This stub axle carries one driven wheel of a robot that is thrown. Distances run outboard from the inner bush's flange face.

- Bushes: 12 mm bore from 0 to 7 mm; 15 mm bore from 7.2 to 16.2 mm, with a flange facing outboard.
- Lip seal for a 20 mm shaft: 16.6 to 20.6 mm.
- Wheel hub: hexagonal hole 15.08 mm across flats, 21.0 to 30.2 mm, held by a cap and an M5 screw.
- Inboard, a thrust washer, disc springs, pulley and gear clutch fit an 8 mm shaft; the holes of thrust washer, pulley and clutch plate have flats 6 mm apart. The thrust washer's outer face lies at −0.1 mm. An end washer and M4 screw hold them. The springs have their right force when the stack ends at −18.9 mm.
- Torque: 2 N m.
- Landings: 3.1 kN inward plus 3.1 kN radially, at 31.7 mm and 49 mm from the axis; or 7.4 kN inward along the axis.
- Lightness matters. 400 a year.

The slanted landing governs. At the hexagon's root it bends the axle by 3.1 · 49 − 3.1 · 10.7 = 119 N m. A 15 mm hexagon has a section modulus near 350 mm³, so it sees about 340 MPa. Aluminium 7075-T6 yields near 500 MPa and weighs a third of steel.

The axle is turned and tapped from both ends, then the flats and hexagon are milled. Hard anodising gives the 12 and 15 mm journals a wearing surface.

Diameters rise from the inner end to a 20 mm collar. The collar has three jobs: it is the seal's track, the hub's stop, and the face that passes 7.4 kN to the outer bush's flange, at about 100 MPa.

The inner end lies at −18.9 mm, so the end washer seats on the axle and the length sets the spring force. The outer end stops 0.3 mm short of the hub's face, so the cap clamps the hub.

The part in FreeCAD (millimetres):

```python
"""Rear axle. z runs outboard from the robot's middle; the inner bush's flange face lies at z = 47.3."""

import math
import FreeCAD as App
import Part
from FreeCAD import Vector

PULLEY_W = 6.5
FLANGE_T = 0.8
CLUTCH_PLATE_T = 1
CLUTCH_HUB_L = 2
FRICTION_T = 0.5
REAR_STACK_H = 3
GEAR_X = 30.6
GEAR_W = 4
GEAR_RECESS = 1.3
FLANGE_X = GEAR_X + GEAR_W + FRICTION_T
PULLEY_X, PULLEY_L = FLANGE_X + FLANGE_T, PULLEY_W + FLANGE_T
STACK_X = PULLEY_X + PULLEY_L
THRUST_X = STACK_X + REAR_STACK_H
THRUST_T = 1
SHOULDER_X = THRUST_X + THRUST_T
INNER_JOURNAL_D = 12
OUTER_JOURNAL_D = 15
JOURNAL_PLAY = 0.06
JOURNAL_X, COLLAR_X, COLLAR_D, COLLAR_END, COLLAR_ROOT = 54.8, 63.6, 20, 68.3, 0.5  # the collar passes a side landing to the outer bush's flange
AXLE_D = 8
AXLE_FLATS = 6
AXLE_END = 77.2
HEX_AF = 15
HEX_D = 17
HEX_LEAD_IN = 0.8
REAR_AXLE_X = GEAR_X + GEAR_RECESS - FRICTION_T - CLUTCH_PLATE_T - CLUTCH_HUB_L
PITCH = {1.6: 0.35, 2: 0.4, 2.5: 0.45, 3: 0.5, 4: 0.7, 5: 0.8}
POINT = math.tan(math.radians(20))  # a 140 degree drill's point, per mm of radius
WHEEL_SCREW_GRIP, END_SCREW_GRIP = 7.7, 7.2


def bore(at, out, d, deep, point=False):
    """A blind hole; a drilled one ends in the drill's point."""
    hole = Part.makeCylinder(d / 2, deep, at, -out)
    if point:
        hole = hole.fuse(Part.makeCone(d / 2, 0, d / 2 * POINT, at - out * deep, -out))
    return hole


def tap_depths(d, grip):
    """How deep the thread and its pilot hole go."""
    return grip + 1.5 * PITCH[d], grip + 3.1 * PITCH[d]


def tapped(d, grip, out, at):
    thread, pilot = tap_depths(d, grip)
    return bore(at, out, d, thread).fuse(bore(at, out, d - PITCH[d], pilot, point=True))


def turned(points):
    """Revolves a half section of (radius, z) about z."""
    section = [Vector(r, 0, z) for r, z in points]
    face = Part.Face(Part.makePolygon(section + section[:1]))
    return face.revolve(Vector(0, 0, 0), Vector(0, 0, 1), 360)


def axle_profile(start):
    """Radius and z from the inner end, at start, to the wheel's end"""
    r, c, seat, edge, lead = AXLE_D / 2, COLLAR_D / 2, HEX_D / 2, 0.3, 0.8
    inner, outer = (INNER_JOURNAL_D - JOURNAL_PLAY) / 2, (OUTER_JOURNAL_D - JOURNAL_PLAY) / 2
    return [(r - edge, start), (r, start + edge), (r, SHOULDER_X), (inner - edge, SHOULDER_X), (inner, SHOULDER_X + lead), (inner, JOURNAL_X - edge),
            (inner + edge, JOURNAL_X), (outer - edge, JOURNAL_X), (outer, JOURNAL_X + lead), (outer, COLLAR_X - COLLAR_ROOT), (outer + COLLAR_ROOT, COLLAR_X),
            (c - edge, COLLAR_X), (c, COLLAR_X + lead), (c, COLLAR_END - edge), (c - edge, COLLAR_END), (seat, COLLAR_END), (seat, AXLE_END - HEX_LEAD_IN),
            (seat - HEX_LEAD_IN, AXLE_END)]


def hexagon(across, z):
    r = across / 2 / math.cos(math.radians(30))
    corners = [Vector(r * math.cos(math.radians(a)), r * math.sin(math.radians(a)), z) for a in range(0, 360, 60)]
    return Part.Face(Part.makePolygon(corners + corners[:1]))


start = REAR_AXLE_X

shaft = turned([(0, start), *axle_profile(start), (0, AXLE_END)])
for y in (-AXLE_FLATS / 2 - 2, AXLE_FLATS / 2):
    shaft = shaft.cut(Part.makeBox(AXLE_D, 2, SHOULDER_X - start, Vector(-AXLE_D / 2, y, start)))

hex_l = AXLE_END - COLLAR_END
around = Part.makeCylinder(COLLAR_D / 2, hex_l, Vector(0, 0, COLLAR_END))
shaft = shaft.cut(around.cut(hexagon(HEX_AF, COLLAR_END).extrude(Vector(0, 0, hex_l))))

shaft = shaft.cut(tapped(4, END_SCREW_GRIP, Vector(0, 0, -1), Vector(0, 0, start)))
shaft = shaft.cut(tapped(5, WHEEL_SCREW_GRIP, Vector(0, 0, 1), Vector(0, 0, AXLE_END)))

result = shaft.removeSplitter()
Part.show(result)
```
